Under a drone's body, two 10 mm rails carry the battery and the loudspeaker in rubber, to keep rotor vibration off them. This part holds one rubber grommet to a plate; some hang from the body, others stand on the battery's deck.

- The grommet is bought: it snaps into a 16 mm hole in a panel 7 mm thick, and its lips are 18.5 mm across.
- The plate is 2 mm thick and its face lies 12.5 mm from the rail's axis. Two M3 × 6 screws come through it, 16 mm apart, square to the rail.
- A second plate may lie 12.5 mm beyond the axis on the other side. The rail must be able to sway 1.5 mm without the parts knocking.
- The heaviest share is 15 N, in a hard landing.
- 720 a year, six per aircraft.

The grommet fixes the middle of the part: a 16 mm hole through 7 mm of thickness. Round it I leave a ring 21 mm in diameter, 2.5 mm thick. At 15 N its two sides see 15 / (2 × 2.5 × 7) = 0.4 MPa, so strength does not decide it. Room does: the ring reaches 10.5 mm from the axis and leaves 2 mm to the second plate, more than the sway.

A foot 24 mm wide meets the plate. It holds two brass inserts, 16 mm apart, in holes 5.5 mm deep; the screws reach 4 mm into them. From the foot's lower corners the flanks run straight to the ring.

I print it in PA12 from powder. The shape is the same seen from either end, so one piece serves above and below the rail. A mould would suit 720 simple pieces, but the small amount of nylon in each does not justify one.

The model, in CadQuery:

```python
"""Rail hanger."""

import cadquery as cq

INSERT_D = 4
INSERT_HOLE = 5.5  # its depth
HANGER_D, HANGER_W, HANGER_T, HANGER_H, HANGER_PITCH = 21, 24, 7, 12.5, 16  # the ring leaves 2 of sway room
GROMMET_NECK = 16
SIDES = (-1, 1)


def both(points):
    """Each point on the right and on the left."""
    return [(s * p[0], *p[1:]) for p in points for s in SIDES]


def hanger_outline():
    """A ring round the rail on a foot at z = HANGER_H."""
    return (
        cq.Workplane("XZ")
        .moveTo(HANGER_D / 2, 0)
        .lineTo(HANGER_W / 2, HANGER_H - INSERT_HOLE)
        .lineTo(HANGER_W / 2, HANGER_H)
        .lineTo(-HANGER_W / 2, HANGER_H)
        .lineTo(-HANGER_W / 2, HANGER_H - INSERT_HOLE)
        .lineTo(-HANGER_D / 2, 0)
        .threePointArc((0, -HANGER_D / 2), (HANGER_D / 2, 0))
        .close()
    )


hanger = (
    hanger_outline()
    .moveTo(0, 0)
    .circle(GROMMET_NECK / 2)
    .extrude(HANGER_T / 2, both=True)
    .faces(">Z")
    .workplane(origin=(0, 0, HANGER_H))
    .pushPoints(both([(HANGER_PITCH / 2, 0)]))
    .hole(INSERT_D, INSERT_HOLE)
)

result = hanger
```
